A fan keeps a music box's tempo, and this upright shaft spins it at about 3,600 rpm. Heights count from the governor's base. The lower bearing is a 0.65 mm hole from 0 to 0.91 mm, closed beneath by a plate; the upper is a 0.65 mm pit from 12.2 to 12.9 mm that ends in a 118° cone. A brass wheel, 0.8 mm wide, drives the shaft, twelve turns to one: 24 teeth, normal module 0.3, 25° helix, tip radius 3.85 mm, its axis 3.1 mm up and 4.26 mm away. The wheel brings at most 0.16 N·mm and pushes the shaft upward. It must always be able to start the shaft, on a drop of clock oil. The fan, 3.3 mm tall, grips a 0.6 mm shaft and rests at 7.3 mm. 50,000 a year.

A worm driven by its wheel locks if its thread is too flat. Twelve to one with 24 teeth means two starts, and the lead is 2 × π × 0.3 / cos 25° = 2.08 mm. The thread is cut down to 0.32 mm radius, so the wheel's tips reach in to 0.41 mm. There the thread rises at atan(2.08 / (2π × 0.41)) = 39°. Its outside is 1.6 mm across, and the thread is flattest there: atan(2.08 / (2π × 0.8)) = 22°. Oiled brass on steel, with a friction of 0.15 at most and flanks of 20°, locks only below atan(0.15 / cos 20°) = 9°, so the wheel can drive the thread even there.

Friction at the upward thrust could still hold the shaft. Its top end is therefore chamfered to a point only 0.1 mm across, which bears in the pit's cone at almost no radius.

The pivots are 0.6 mm thick. The upper one also carries the fan, which rests on the shoulder at 7.3 mm. The lower one begins 0.02 mm above the plate.

The shaft is turned from C45 and hardened, because it makes twelve turns for each of the wheel's. Its pivots are then ground.

The part in FreeCAD (millimetres):

```python
"""Worm."""

from math import cos, pi, radians, tan
import FreeCAD as App
import Part
from FreeCAD import Vector

WORM_WHEEL, WORM_ANGLE, WORM_STARTS = (0.3, 24, -1, 0.6, 0.02), 25, 2
WORM_TIP = 0.8
WORM_ROOT = 0.32
WORM_GAP = 0.48
WORM_FOOT = 1.3
WORM_POINT = 0.25
WORM_LEAD = WORM_STARTS * pi * WORM_WHEEL[0] / cos(radians(WORM_ANGLE))
TRAIN_Z = 3.1
FRAME_H = 12.2
PIVOT_D = 0.6
CAP_PIT = 0.7
FAN_TOP = 10.6
FAN_H = 3.3


def turned(start, *lands):
    """A shaft along Z from start; each land is (diameter, where it ends)."""
    cylinders = []
    for d, end in lands:
        cylinders.append(Part.makeCylinder(d / 2, end - start, Vector(0, 0, start)))
        start = end
    return cylinders[0].multiFuse(cylinders[1:])


WORM_LANDS = [(PIVOT_D, WORM_FOOT), (2 * WORM_TIP, FAN_TOP - FAN_H), (PIVOT_D, FRAME_H + CAP_PIT)]  # the fan sits on the worm's plain top

flank = WORM_GAP / 2 + (WORM_TIP + 0.1 - WORM_ROOT) * tan(radians(20))
helix = Part.Wire(Part.makeHelix(WORM_LEAD, 3 * WORM_LEAD, WORM_ROOT))
profile = Part.makePolygon([
    Vector(WORM_ROOT, 0, -WORM_GAP / 2),
    Vector(WORM_TIP + 0.1, 0, -flank),
    Vector(WORM_TIP + 0.1, 0, flank),
    Vector(WORM_ROOT, 0, WORM_GAP / 2),
    Vector(WORM_ROOT, 0, -WORM_GAP / 2),
])
groove = helix.makePipeShell([profile], True, True)
groove.translate(Vector(0, 0, TRAIN_Z - 2 * WORM_LEAD))

worm = turned(0.02, *WORM_LANDS)
top_edges = [e for e in worm.Edges if e.BoundBox.ZMin > FRAME_H + CAP_PIT - 0.01]
worm = worm.makeChamfer(WORM_POINT, top_edges)  # the thrust bears on this point, or friction would lock the worm
for start in range(WORM_STARTS):
    worm = worm.cut(groove.rotated(Vector(0, 0, 0), Vector(0, 0, 1), 360 * start / WORM_STARTS))

result = worm
Part.show(result)
```
